Two leaning side frames of a desk lamp need tying together, and this plate does half of that. It also carries the switch and one side of the battery. Heights are below the shoulder axis, widths from the lamp's middle.

- Frames: 4 mm thick, inner faces 9 mm each side at the axis, leaning out 11 degrees downward. Each has a 4.2 mm square through mortise, square to its face, 52.9 mm down.
- Battery: 46 g, underside 45 mm down, slid in lengthwise from one frame to the other. A magnet adds about 7 N, shared with a second plate.
- Switch: M12 bush with a flat 5.2 mm from its centre, facing one end of the case, 55 mm down on the middle line. Its 28 x 14 mm case lies lengthwise against one face, and a 15 mm hexagon nut goes on the other. The lever is pushed sideways by a finger.
- Lead: a flat twin, 1.6 x 0.8 mm, crosses the plate 12 mm off the middle, directly under the battery.

100 a year.

The plate's ends decide how far the frames lean, so I make it a trapezoid with 11 degree sides, about 36 mm wide at the top and 43 mm at the bottom. One outline routed from 4 mm birch plywood gives the lean with no jig.

A 4 mm square tenon stands square to each end, with a chamfered tip and small reliefs at its root so that the shoulders close on the frame. The top edge carries the battery. It falls 1 mm over the last 3 mm at each end, so the battery rides up instead of catching.

The switch hole is 12.2 mm and closed, with a flat that keeps the switch from turning when the lever is pushed. That leaves 2.6 mm of wood below the hole, the plate's thinnest place. A notch 2.6 mm wide and 2.8 mm deep in the top edge takes the lead past the battery and above the switch's case.

The model, in FreeCAD:

```python
"""Switch plate."""

import math
import FreeCAD as App
import Part
from FreeCAD import Vector

PLY = 4  # set to the sheet as measured: the plates, and with them the gap for the arm, follow it
RELIEF_R = 0.8  # dog-bone reliefs at the tenons, for a 1.5 mm cutter
LEAD_IN = 0.4  # chamfer at the tips of the tenons
LEAN = 11
PANEL_DROP = 64.5
TENON = 4
TENON_DROP = 53.5
RAMP_L, RAMP_H = 3, 1  # lead-in for the battery on the plates' top corners
WEDGE_T = 3  # thickness, on the shoulder axis, of the wedge disc between the lamp's arm and each frame
BATTERY_T = 17.5
BATTERY_DROP = 36.2
SWITCH_DROP = 55
BUSH_D = 12
BUSH_FLAT, BUSH_PLAY = 5.2, 0.2  # the flat, from the axis, keeps the switch from turning in its hole
NOTCH_Y, NOTCH_W, NOTCH_DEPTH = 12, 2.6, 2.8  # way for the lamp lead in the switch plate
SIN, COS, TAN = (f(math.radians(LEAN)) for f in (math.sin, math.cos, math.tan))
ARM_FACE = 1.5 * PLY
FRAME_GAP = ARM_FACE + WEDGE_T
PLATE_TOP = BATTERY_DROP + BATTERY_T / 2
PLATE_BOTTOM = PANEL_DROP * COS + PLY / 2 * SIN
DOG_BONE = 0.7 * RELIEF_R  # each relief just takes in its corner


def plate_outline():
    """The trapezoid that sets the frames' lean, about the switch's axis, with a tenon square to each frame."""

    def edge(drop):
        return Vector(FRAME_GAP + drop * TAN, SWITCH_DROP - drop, 0)

    root = App.Placement(edge(TENON_DROP * COS + PLY / 2 * SIN), App.Rotation(Vector(0, 0, 1), LEAN))

    def at_root(x, y):
        return root.multVec(Vector(x, y, 0))

    def relief(side):
        """Arc from the plate's edge, round the tenon's corner, to the tenon's flank."""
        return [
            at_root(0, side * (TENON / 2 + reach)),
            at_root(DOG_BONE - diagonal, side * (TENON / 2 + DOG_BONE - diagonal)),
            at_root(reach, side * TENON / 2),
        ]

    reach = DOG_BONE + math.sqrt(RELIEF_R**2 - DOG_BONE**2)
    diagonal = RELIEF_R / math.sqrt(2)
    lower, upper = relief(-1), relief(1)
    bottom = edge(PLATE_BOTTOM)
    top = edge(PLATE_TOP) - Vector(RAMP_L, 0, 0)
    tenon = Part.makePolygon([
        lower[2],
        at_root(PLY - LEAD_IN, -TENON / 2),
        at_root(PLY, -TENON / 2 + LEAD_IN),
        at_root(PLY, TENON / 2 - LEAD_IN),
        at_root(PLY - LEAD_IN, TENON / 2),
        upper[2],
    ])
    right = [Part.makeLine(bottom, lower[0]), Part.Arc(*lower).toShape()]
    right += tenon.Edges
    right += [Part.Arc(*upper).toShape()]
    right += Part.makePolygon([upper[0], edge(PLATE_TOP + RAMP_H), top]).Edges
    left = [e.mirror(Vector(0, 0, 0), Vector(1, 0, 0)) for e in reversed(right)]

    top_line = Part.makeLine(top, Vector(-top.x, top.y, 0))
    bottom_line = Part.makeLine(Vector(-bottom.x, bottom.y, 0), bottom)
    return Part.Face(Part.Wire(right + [top_line] + left + [bottom_line]))


def notch_section():
    y = SWITCH_DROP - PLATE_TOP
    r = NOTCH_W / 2
    left, right = NOTCH_Y - r, NOTCH_Y + r
    start, end = Vector(left, y - NOTCH_DEPTH + r, 0), Vector(right, y - NOTCH_DEPTH + r, 0)
    arc = Part.Arc(start, Vector(NOTCH_Y, y - NOTCH_DEPTH, 0), end).toShape()
    sides = Part.makePolygon([end, Vector(right, y + NOTCH_DEPTH, 0), Vector(left, y + NOTCH_DEPTH, 0), start])
    return Part.Face(Part.Wire([arc] + sides.Edges))


def bush_section(play=0):
    """The switch's M12 bush with its flat at -x, or with play the hole for it."""
    r = (BUSH_D + play) / 2
    x = -BUSH_FLAT - play / 2
    y = math.sqrt(r**2 - x**2)
    start, end = Vector(x, -y, 0), Vector(x, y, 0)
    arc = Part.Arc(start, Vector(r, 0, 0), end).toShape()
    return Part.Face(Part.Wire([arc, Part.makeLine(end, start)]))


up = Vector(0, 0, PLY)
plate = plate_outline().extrude(up)
plate = plate.cut(notch_section().extrude(up))  # the lamp lead leaves here, under the battery
plate = plate.cut(bush_section(BUSH_PLAY).extrude(up))

result = plate
Part.show(result)
```
